This is the vessel of a two-burner grill pan. Datum: centre of the underside; x lengthwise, y toward the handles, z up.

- Sits on two 180 mm rings at x ±115; gas, ceramic or induction; 300 °C; washed by hand.
- Cooking area at least 800 cm²; 120 ml of fat held below the food, poured off left or right.
- Holds two sprung handles of 4.5 mm wire, centred at x ±132.5. Their tips lie on an axis at y 145, z 28.5 and reach 41 mm each side of centre. Legs leave the axis 29 mm off centre, by bends of 6.75 mm radius, and close to 16 mm at 30 mm out.
- Handles fold inward, and stop outward at 10° above horizontal with 4.9 N m each. A squeeze must free them upright, never open.
- Within 560 x 320 x 45 mm and 5.3 kg.
- 20,000 a year, from a cookware foundry whose moulds part on one flat plane.

Induction and searing both favour grey iron, and casting lets the hinge brackets grow from the wall. The floor is flat underneath, 4 mm thick below the ribs and 3 mm in the channel; a thicker one soon uses up the mass limit. Ribs 2.5 mm high run lengthwise, so fat flows to a spout at either end.

Each bracket has two ears about 10 mm thick at the axis. Their holes are drilled 5 mm, which leaves 0.3 mm of play under 0.1 mm of enamel, and countersunk to 7 mm to seat the wire's bends.

Outside the axis, a low wall stops the legs in two grooves 8 mm out. Each takes 4.9 / 2 / 0.008 = about 300 N, so the grooves are crowned to keep the wire off an enamel edge. A lip between the legs blocks a squeeze when the handle is open and is clear of it when upright.

The mould parts at the rim's widest line, 21.5 mm up. Bracket faces taper 3 degrees from there, and most cast edges are rounded for the enamel.

The part in build123d (millimetres):

```python
"""Pan."""

from math import cos, radians, tan
from build123d import *

LENGTH, WIDTH, HEIGHT = 490, 270, 23
BOW_R, CORNER_R = 260, 46
LEAN = 19  # of the wall, from upright
WALL = 3.7
FOOT_R = 6  # between wall and floor, inside
RIM_R = 1.5
PARTING = HEIGHT - RIM_R  # the widest line of the rim
FIELD_Z, CHANNEL_Z = 4, 3
FIELD_INSET, FIELD_LEAN, FIELD_R = 20, 60, 3
ROWS, ROW_PITCH = 14, 16
COLUMNS, COLUMN_PITCH = 7, 63
RIB_W, RIB_H, RIB_GAP, RIB_DRAFT = 7, 2.5, 5, 25
RIB_INSET, RIB_END_R, RIB_CREST_R, RIB_ROOT_R = 25, 2.8, 2, 1
CREST_Z = FIELD_Z + RIB_H
END_COLUMN_X, OUTER_ROW_Y = ((COLUMNS - 2) * COLUMN_PITCH + RIB_GAP) / 2, (ROWS - 1) * ROW_PITCH / 2
SPOUT_OUTSIDE = (7, 239, 7), (HEIGHT, 256, 11)
SPOUT_INSIDE = (8.5, 235, 3), (HEIGHT, 250.5, 6.5)
SPOUT_FLANK, SPOUT_BLEND_R = 40, 6
HANDLE_CENTRES = 265
HANDLE_XS = (-HANDLE_CENTRES / 2, HANDLE_CENTRES / 2)
PIVOT_Y, PIVOT_Z = 145, 28.5
BRACKET_W, EAR_GAP, EAR_R, EAR_LEAN, EAR_SHOULDER = 84, 62, 8.5, 3, 45
UNDER_Z, HAUNCH_R = 17, 3  # the shelf's underside and its blend into the wall
SUNK, ROOT_DEPTH = 0.2, 0.75 * WALL  # blends end just inside the wall, and the bracket under the rim's crown
STOP_Y, BACK_Y, STOP_Z = 150, 156, 28.2
LIP_W, LIP_Z, LIP_FALL = 45, 31.5, 18  # its raised middle keeps a grip from squeezing out the tips of an open handle
DRAFT, EDGE_R, COVE_R, BLEND_R = 3, 0.8, 1.5, 2
HOLE_D = 5
SINK_D = 7  # countersink: leads the tip in, and seats the wire's bend against the preload
SADDLE_AT, SADDLE_CROWN_R, SADDLE_ARC = 8, 20, 30  # the crown's distance from the pivot axis, its radius and its arc
WIRE_D = 4.5
ROOT = (29, 0)
KNEE = (16, 30)
OPEN = 10  # in the saddles


def slope(angle):
    return tan(radians(angle))


def plan(inset):
    """The tray's outline, so far inside the rim."""
    with BuildSketch(mode=Mode.PRIVATE) as outline:
        Rectangle(2 * LENGTH, WIDTH - 2 * inset)
        for turn in (0, 180):
            with Locations(Rot(Z=turn) * Pos(BOW_R - LENGTH / 2, 0)):
                Circle(BOW_R - inset, mode=Mode.INTERSECT)
        fillet(outline.vertices(), CORNER_R - inset)
    return outline.face()


def vee(z, reach, tip_r):
    """A level section through a spout: a square on its corner, which runs back into the tray."""
    with BuildSketch(mode=Mode.PRIVATE) as square:
        RectangleRounded(SPOUT_FLANK, SPOUT_FLANK, tip_r, rotation=45)
    return Pos(reach - square.sketch.bounding_box().max.X, 0, z) * square.face()


def flared(inset, floor, foot_r, spout):
    """The tray's outside or inside as a solid: a leaning wall, a round foot and two spouts."""
    with BuildPart(mode=Mode.PRIVATE) as tray:
        extrude(Pos(Z=floor) * plan(inset), amount=HEIGHT - floor)
        draft(tray.faces().sort_by(Axis.Z)[1:-1], Plane.XY.offset(HEIGHT), -LEAN)
        fillet(tray.faces().sort_by(Axis.Z)[0].edges(), foot_r)
        for turn in (0, 180):
            loft([Rot(Z=turn) * vee(*section) for section in spout])
            fillet([e for e in tray.edges(Select.NEW) if e.center().Z < HEIGHT - RIM_R / 2], SPOUT_BLEND_R)
    return tray.part


def level(shape, z):
    """The edges of a shape that lie flat at that height."""
    return shape.edges().filter_by(lambda e: all(abs((e @ t).Z - z) < 1e-3 for t in (0, 0.5, 1)))


def make_corner_ribs():
    """Four ribs whose outer flanks follow the tray's corners to a point."""
    with BuildPart(mode=Mode.PRIVATE) as ribs:
        with BuildSketch(Plane.XY.offset(FIELD_Z)) as foot:
            with Locations((END_COLUMN_X, OUTER_ROW_Y)):
                Rectangle(COLUMN_PITCH, RIB_W, align=(Align.MIN, Align.CENTER))
            add(plan(WIDTH / 2 - OUTER_ROW_Y - RIB_W / 2), mode=Mode.INTERSECT)
            fillet(foot.vertices().group_by(Axis.X)[0], RIB_END_R)
        extrude(amount=RIB_H, taper=RIB_DRAFT)
        fillet(level(ribs, CREST_Z), RIB_CREST_R)
        mirror(about=Plane.XZ)
        mirror(about=Plane.YZ)
    return ribs.part


def make_tray():
    """The shell with its rounded rim, grease channel and ribbed field."""
    with BuildPart(mode=Mode.PRIVATE) as tray:
        add(flared(0, 0, FOOT_R + WALL, SPOUT_OUTSIDE))
        add(flared(WALL / cos(radians(LEAN)), CHANNEL_Z, FOOT_R, SPOUT_INSIDE), mode=Mode.SUBTRACT)
        fillet(level(tray, HEIGHT), RIM_R)

        # the field
        extrude(Pos(Z=CHANNEL_Z) * plan(FIELD_INSET), amount=FIELD_Z - CHANNEL_Z, taper=FIELD_LEAN)
        fillet(tray.edges(Select.LAST).filter_by(Plane.XY), FIELD_R)

        # ribs: those of the end columns follow the outline, the others are alike
        with BuildSketch(Plane.XY.offset(FIELD_Z)) as ribs:
            with GridLocations(0, ROW_PITCH, 1, ROWS - 2):
                Rectangle(LENGTH, RIB_W)
            Rectangle(2 * END_COLUMN_X, WIDTH, mode=Mode.SUBTRACT)
            add(plan(RIB_INSET), mode=Mode.INTERSECT)
            fillet(ribs.vertices(), RIB_END_R)
            with GridLocations(COLUMN_PITCH, ROW_PITCH, COLUMNS - 2, ROWS):
                SlotOverall(COLUMN_PITCH - RIB_GAP, RIB_W)
        extrude(amount=RIB_H, taper=RIB_DRAFT)
        fillet(level(tray, CREST_Z), RIB_CREST_R)
        add(make_corner_ribs())
        field = tray.faces().filter_by(Plane.XY).sort_by(lambda f: len(f.inner_wires()))[-1]
        fillet([e for root in field.inner_wires() for e in root.edges()], RIB_ROOT_R)
    return tray.part


def wall_y(z, depth):
    """The far wall, so deep under its outer face."""
    return WIDTH / 2 - (HEIGHT - z) * slope(LEAN) - depth


def back_y(z):
    """The bracket's outer face."""
    return BACK_Y - abs(z - PARTING) * slope(DRAFT)


def ear_x(z):
    """An ear's inner face, from the middle of its bracket."""
    return EAR_GAP / 2 + (z - HEIGHT) * slope(DRAFT)


def across(*side):
    """A bar along Y whose section is symmetric: (x, z) up its right side."""
    with BuildPart(mode=Mode.PRIVATE) as bar:
        with BuildSketch(Plane.XZ):
            Polygon(*side, *[(-x, z) for x, z in reversed(side)], align=None)
        extrude(amount=-WIDTH)
    return bar.part


def make_lip():
    """The stop wall's raised middle: its ends run along the legs, and its top falls outward."""
    run, taper = BACK_Y - STOP_Y, (ROOT[0] - KNEE[0]) / KNEE[1]
    with BuildPart(mode=Mode.PRIVATE) as lip:
        with BuildSketch(Plane.XY.offset(STOP_Z)):
            side = [(LIP_W / 2 - taper * dy, STOP_Y + dy) for dy in (-run, 2 * run)]
            Polygon(*side, *[(-x, y) for x, y in reversed(side)], align=None)
        extrude(amount=EAR_R, taper=DRAFT)
        split(bisect_by=Plane((0, STOP_Y, LIP_Z), z_dir=(0, slope(LIP_FALL), 1)), keep=Keep.BOTTOM)
    return lip.part


def make_saddle(side):
    """The groove under the left (-1) or right (1) leg of an open handle."""
    root, knee = (Vector(side * x, y) for x, y in (ROOT, KNEE))
    along, up = (knee - root).normalized(), Vector(0, 0, 1)
    seat = root + along * SADDLE_AT / along.Y - up * WIRE_D / 2
    crown = Axis(seat - up * SADDLE_CROWN_R, up.cross(along))
    with BuildPart(mode=Mode.PRIVATE) as groove:
        with BuildSketch(Plane(seat + up * HOLE_D / 2, x_dir=up, z_dir=along)) as section:
            Circle(HOLE_D / 2)
        loft([section.sketch.rotate(crown, k * SADDLE_ARC / 2) for k in (-1, 0, 1)])
    return Location((0, PIVOT_Y, PIVOT_Z), (OPEN, 0, 0)) * groove.part


def make_blends():
    """The rim's outer edge, turning into both ends of a bracket."""
    corner = Axis((BRACKET_W / 2 + BLEND_R - SUNK, wall_y(PARTING, 0) + BLEND_R, 0), (0, 0, -1))
    foot_z = UNDER_Z + EDGE_R
    with BuildPart(mode=Mode.PRIVATE) as blend:
        with BuildSketch(Plane.YZ.offset(corner.position.X)) as rim:
            outline = (HEIGHT, SUNK), (HEIGHT, ROOT_DEPTH), (foot_z, ROOT_DEPTH), (foot_z, SUNK)
            Polygon(*[(wall_y(z, depth), z) for z, depth in outline], align=None)
            fillet(rim.vertices().sort_by(Axis.X)[-1], RIM_R)
        revolve(axis=corner, revolution_arc=90)
        mirror(about=Plane.YZ)
    return blend.part


def make_bracket():
    """Two ears on a shelf that is level with the rim, and a stop wall along its outer edge."""
    pivot, top = Vector(PIVOT_Y, PIVOT_Z), 2 * HEIGHT
    front, back, crown = (pivot + Vector(EAR_R, 0).rotate(Axis.Z, a) for a in (180 - EAR_LEAN, EAR_SHOULDER, 90))
    foot = (front.X - (front.Y - HEIGHT) * slope(EAR_LEAN), HEIGHT)
    shoulder = Axis(back, Vector(0, -1).rotate(Axis.Z, EAR_SHOULDER)).intersect(Axis((BACK_Y, PARTING), Vector(0, 1).rotate(Axis.Z, DRAFT)))
    heel, haunch, toe_z = (back_y(UNDER_Z), UNDER_Z), (wall_y(UNDER_Z, SUNK), UNDER_Z), UNDER_Z - HAUNCH_R
    root = [(wall_y(z, depth), z) for z, depth in ((HEIGHT, ROOT_DEPTH), (toe_z, ROOT_DEPTH), (toe_z, SUNK))]
    with BuildPart(mode=Mode.PRIVATE) as bracket:
        # the outline of an ear, right across, with draft on both ends
        with BuildSketch(Plane.YZ) as ear:
            with BuildLine():
                Polyline(front, foot, *root, haunch, heel, (BACK_Y, PARTING), shoulder, back)
                ThreePointArc(back, crown, front)
            make_face()
            for corner, radius in ((heel, COVE_R), (shoulder, COVE_R), (haunch, HAUNCH_R)):
                fillet(ear.vertices().sort_by_distance(corner)[0], radius)
        extrude(amount=BRACKET_W, both=True)
        add(across(*[(BRACKET_W / 2 - abs(z - PARTING) * slope(DRAFT), z) for z in (0, PARTING, top)]), mode=Mode.INTERSECT)

        # the room between the ears, down to the shelf and to the top of the stop wall, but for the lip
        with BuildPart(mode=Mode.SUBTRACT):
            with BuildSketch(Plane.YZ):
                Polygon((0, HEIGHT), (STOP_Y, HEIGHT), (STOP_Y + (top - HEIGHT) * slope(DRAFT), top), (0, top), align=None)
            extrude(amount=BRACKET_W, both=True)
            with BuildPart():
                with Locations((0, PIVOT_Y, STOP_Z)):
                    Box(BRACKET_W, 2 * EAR_R, HEIGHT, align=(Align.CENTER, Align.MIN, Align.MIN))
                add(make_lip(), mode=Mode.SUBTRACT)
            add(across(*[(ear_x(z), z) for z in (0, top)]), mode=Mode.INTERSECT)

        # rounded edges and coves, for the enamel
        inner = bracket.edges().filter_by(lambda e: abs(e.center().X) < ear_x(top) and e.center().Z > HEIGHT + COVE_R)
        fillet(inner.filter_by(lambda e: not e.is_interior), EDGE_R)
        fillet(level(bracket, HEIGHT).filter_by(lambda e: e.is_interior), COVE_R)
        ends = bracket.edges().filter_by(lambda e: abs(e.center().X) > BRACKET_W / 2 - COVE_R and e.center().Y > wall_y(e.center().Z, WALL / 8))
        fillet(ends - level(bracket, PARTING) - level(bracket, toe_z), EDGE_R)
        add([make_saddle(side) for side in (-1, 1)], mode=Mode.SUBTRACT)
        fillet(bracket.edges(Select.NEW), EDGE_R / 2)
        add(make_blends())
    return bracket.part


def make_casting():
    """The pan as it leaves the sand."""
    with BuildPart(mode=Mode.PRIVATE) as casting:
        add(make_tray())
        with Locations([(x, 0) for x in HANDLE_XS]):
            add(make_bracket())
    return casting.part


with BuildPart() as pan:
    add(make_casting())
    with Locations([(x, PIVOT_Y, PIVOT_Z) for x in HANDLE_XS]):
        Cylinder(HOLE_D / 2, BRACKET_W, rotation=(0, 90, 0), mode=Mode.SUBTRACT)
        # countersinks of 90 degrees in the ears' inner faces
        with Locations([Plane((side * (ear_x(PIVOT_Z) + SINK_D / 2), 0, 0), z_dir=(side, 0, 0)) for side in (-1, 1)]):
            Cone(HOLE_D, 0, HOLE_D, align=(Align.CENTER, Align.CENTER, Align.MAX), mode=Mode.SUBTRACT)

result = pan.part
```
